The spray pump of a drone hangs under its liquid tank, but its screw pattern doesn't match the tank's. Design the adapter between them, 500 a year.

From the common centre, x across the pump's shaft and y along it:
- Tank side: four steel inserts with M4 threads at (±30, ±45), standing 3 mm proud of the tank's flat floor.
- Pump side: foot 76 mm wide, 46 mm long and 4 mm thick, with clearance holes for M4 at (±32, ±17). Its screws are put in from below, and there is no room for nuts above.

The pump weighs 0.4 kg and runs at 3500 rpm; a hard landing doubles its weight. Nothing may press on the plastic floor. Drips of spray liquid and wash water reach it. Every gram comes off the payload.

At twice its weight the pump pulls with only 8 N, so strength decides little. The thread does: the pump's screws come from below and find no nut, so the plate itself is tapped. At 4 mm thick it gives M4 more than five turns. An M4 x 8 screw passes the 4 mm foot and ends flush with the plate's top, clear of the tank's floor.

5052 aluminium stands the drips, and with anodising it needs no paint. The outline, the window and the four 4.5 mm holes for the inserts are laser-cut. The pump's holes are drilled and tapped afterwards.

The plate is 76 mm wide like the pump's foot, and 108 mm long, which leaves 9 mm from the insert screws' centres to the ends. A window of 36 x 70 mm in the middle saves about 26 g, nearly a third of the plate. It still leaves 12 mm between the window and the pump's threads. All corners are rounded to 8 mm.

CAD program (build123d, mm):

```python
"""Pump plate."""

from build123d import *

def four(x, y):
    return [(x, y), (-x, y), (-x, -y), (x, -y)]


CLEAR = {3: 3.4, 4: 4.5, 5: 5.5, 6: 6.6}
PUMP_PLATE_T = 4
PUMP_PLATE_W = 76
PUMP_PLATE_L = 108
PUMP_PLATE_SCREWS = four(30, 45)
PUMP_SCREWS = four(32, 17)

with BuildPart() as plate:
    with BuildSketch():
        RectangleRounded(PUMP_PLATE_W, PUMP_PLATE_L, 8)
        RectangleRounded(36, 70, 8, mode=Mode.SUBTRACT)
        with Locations(*PUMP_PLATE_SCREWS):
            Circle(CLEAR[4] / 2, mode=Mode.SUBTRACT)
    extrude(amount=PUMP_PLATE_T)
    with Locations(*PUMP_SCREWS):
        Hole(2)

result = plate.part
```
